Water for a robot's monitor rises through an aluminium casting and passes into a swivel; this part joins the two for good at the casting and separably at the swivel. From the casting's top face upward: the casting is 88 mm outside with a 70 mm passage, and has a socket 78 mm wide and 3 mm deep. The swivel housing's joint face lies at 19 mm, is 150 mm across and has four M8 holes on a 128 mm circle. A seal bush, 77.9 mm outside, reaches from 8 to 22 mm, with an O-ring round it at 13 mm, and must be held from below. The joint sees 12 bar at the proof test, and 8 bar together with a 600 N sideways push 225 mm above its face in use. Fifty are made a year.

The part is a short weld neck with a flange, turned from 6061 so that it welds to the casting. Joint face and bush seat are cut in one holding, which keeps the swivel square to its seal. This final cut must follow the welding: the seam runs only 8 mm below the seat's floor, and its shrinkage can use up the bush's 0.1 mm of play. The part is therefore first turned with 1 mm left on the joint face and on the seat's wall and floor; the program gives the finished sizes.

The seat is 78 mm wide and 11 mm deep. Its floor steps in to the 70 mm passage, and this 4 mm shoulder carries the bush. The other 3 mm of the bush enter the housing and centre it.

At 8 bar the pressure on 78 mm lifts with 3.8 kN, or 0.96 kN a screw. The push is worst when it points along two opposite screws: it adds 600 × 0.225 / (2 × 0.064) = 1.05 kN on one of them. An M8 screw carries 2.0 kN easily, through a flange 14 mm thick.

Below, a spigot 77.8 mm across and 2.5 mm long centres the part in the casting's socket for welding, with 0.5 mm left at the bottom.

The part in CadQuery (millimetres):

```python
"""Inlet flange."""

import cadquery as cq

CLEAR = {3: 3.4, 4: 4.5, 5: 5.5, 6: 6.6, 8: 9.0, 10: 11.0}
SLIP = 0.1  # play of a pilot or sliding fit, taken off the shaft
BREAK = 0.5  # chamfer on a corner of a section
LEAD_IN = 1.0
B61812 = (60, 78, 10)
FEED_Z = 336
RISER_D = 88
RISER_BORE = 70
ELBOW_R = 52
RISER_TOP = FEED_Z + ELBOW_R
RISER_SOCKET = 78
SOCKET_DEPTH = 3
FLANGE_D, FLANGE_Z, FLANGE_T, FLANGE_CIRCLE = 150, 407, 14, 128
BUSH_Z = 396

FLANGE_H = FLANGE_Z - RISER_TOP
INLET_FLANGE_SECTION = [
    (RISER_BORE / 2, 0.5 - SOCKET_DEPTH),
    (RISER_SOCKET / 2 - SLIP - BREAK, 0.5 - SOCKET_DEPTH),
    (RISER_SOCKET / 2 - SLIP, 0.5 - SOCKET_DEPTH + BREAK),
    (RISER_SOCKET / 2 - SLIP, 0),
    (RISER_D / 2 - BREAK, 0),
    (RISER_D / 2, BREAK),
    (RISER_D / 2, FLANGE_H - FLANGE_T),
    (FLANGE_D / 2 - LEAD_IN, FLANGE_H - FLANGE_T),
    (FLANGE_D / 2, FLANGE_H - FLANGE_T + LEAD_IN),
    (FLANGE_D / 2, FLANGE_H - LEAD_IN),
    (FLANGE_D / 2 - LEAD_IN, FLANGE_H),
    (B61812[1] / 2 + LEAD_IN, FLANGE_H),
    (B61812[1] / 2, FLANGE_H - LEAD_IN),
    (B61812[1] / 2, BUSH_Z - RISER_TOP),
    (RISER_BORE / 2, BUSH_Z - RISER_TOP),
]

flange = (
    cq.Workplane("XZ")
    .polyline(INLET_FLANGE_SECTION)
    .close()
    .revolve(360, (0, 0, 0), (0, 1, 0))
    .faces(">Z")
    .workplane(origin=(0, 0, FLANGE_H))
    .polarArray(FLANGE_CIRCLE / 2, 45, 360, 4)
    .hole(CLEAR[8], FLANGE_T)
)

result = flange
```
